2,400 a year: the piece that carries a servo motor's ring magnet on the end of a ball screw.

Take the spacer's rear face as datum and measure backward along the shaft.
- Shaft: 8 mm across. Its key, 2 mm wide and 10 mm long, stands 0.8 mm out.
- Spacer: 12 mm across. Your piece presses on it and so clamps the bearings' inner rings ahead of it.
- A thin M8 x 1 nut presses from behind. The shaft's thread starts 31 mm back.
- Magnet: 26 mm outside, 20 mm bore, 24 mm long. Its middle must lie 20.5 mm back, and it will be bonded.
- The stator's bore is 27 mm. A fixed plate surrounds the spacer, with a 17.5 mm bore and its rear face level with the spacer's. Its screw heads reach 1.7 mm back, outside a 25 mm circle.

Peak torque is 0.57 N m at up to 3,000 rpm. The magnet must run true, for its air gap is only 0.5 mm.

The air gap asks for a magnet seat true to the bore, so both are turned in one chucking. Free-cutting steel machines easily and carries the magnet's flux.

The sleeve is 33 mm long, 2 mm past the start of the thread, so the nut always clamps it. The magnet's seat is 19.96 mm across, which leaves 0.04 mm for adhesive. A collar, 23 mm across, stops the magnet where its middle is 20.5 mm from the spacer. In front of it a 14 mm neck reaches the spacer and passes inside the screw heads. It is 1.75 mm smaller all round than the fixed plate's bore, so it can't rub there as the collar would.

The bond carries 0.57 N m / 10 mm = 57 N over 1,500 mm², about 0.04 MPa. A 2 mm keyway runs right through, so it can be broached. It is 1 mm deep, against the key's 0.8 mm, and leaves 2 mm of wall in the neck. A chamfer at the rear leads the magnet on.

The model, in build123d:

```python
"""Rotor sleeve, with z = 0 on its rear end, where the nut presses; z runs forward to the spacer's rear face at z = 33."""

from build123d import *

LEAD_IN, EDGE = 0.5, 0.3  # chamfers at seats, and at small holes and edges
GLUE = 0.04
THRUST_BORE = 8
ROTOR_BORE = 20
SLEEVE_SEAT, SLEEVE_COLLAR, SLEEVE_NECK, SLEEVE_COLLAR_D, SLEEVE_NECK_D = 24.5, 1.5, 7, 23, 14
SLEEVE_L = SLEEVE_SEAT + SLEEVE_COLLAR + SLEEVE_NECK
KEY = 2
KEYWAY_TO = 5
UP = (Align.CENTER, Align.CENTER, Align.MIN)
DOWN = (Align.CENTER, Align.CENTER, Align.MAX)


class Bore(BasePartObject):
    """Steps of (diameter, depth) down from the present locations; lead chamfers the mouth."""

    def __init__(self, *steps, lead=0):
        corners, top = [(0, 0)], 0
        for d, depth in steps:
            corners += [(d / 2, -top), (d / 2, -depth)]
            top = depth
        if lead:
            corners[1:2] = [(steps[0][0] / 2 + lead, 0), (steps[0][0] / 2, -lead)]
        wire = Wire.make_polygon([(r, 0, z) for r, z in corners + [(0, -top)]])
        super().__init__(Solid.revolve(Face(wire), 360, Axis.Z), mode=Mode.SUBTRACT)


with BuildPart() as sleeve:
    Cylinder((ROTOR_BORE - GLUE) / 2, SLEEVE_SEAT, align=UP)
    chamfer(sleeve.edges().filter_by(GeomType.CIRCLE).sort_by(Axis.Z)[0], LEAD_IN)
    with Locations((0, 0, SLEEVE_SEAT)):
        Cylinder(SLEEVE_COLLAR_D / 2, SLEEVE_COLLAR, align=UP)
    with Locations((0, 0, SLEEVE_L)):
        Cylinder(SLEEVE_NECK_D / 2, SLEEVE_NECK, align=DOWN)
        Bore((THRUST_BORE, SLEEVE_L), lead=EDGE)
    Box(KEYWAY_TO, KEY, SLEEVE_L, align=(Align.MIN, Align.CENTER, Align.MIN), mode=Mode.SUBTRACT)

result = sleeve.part
```
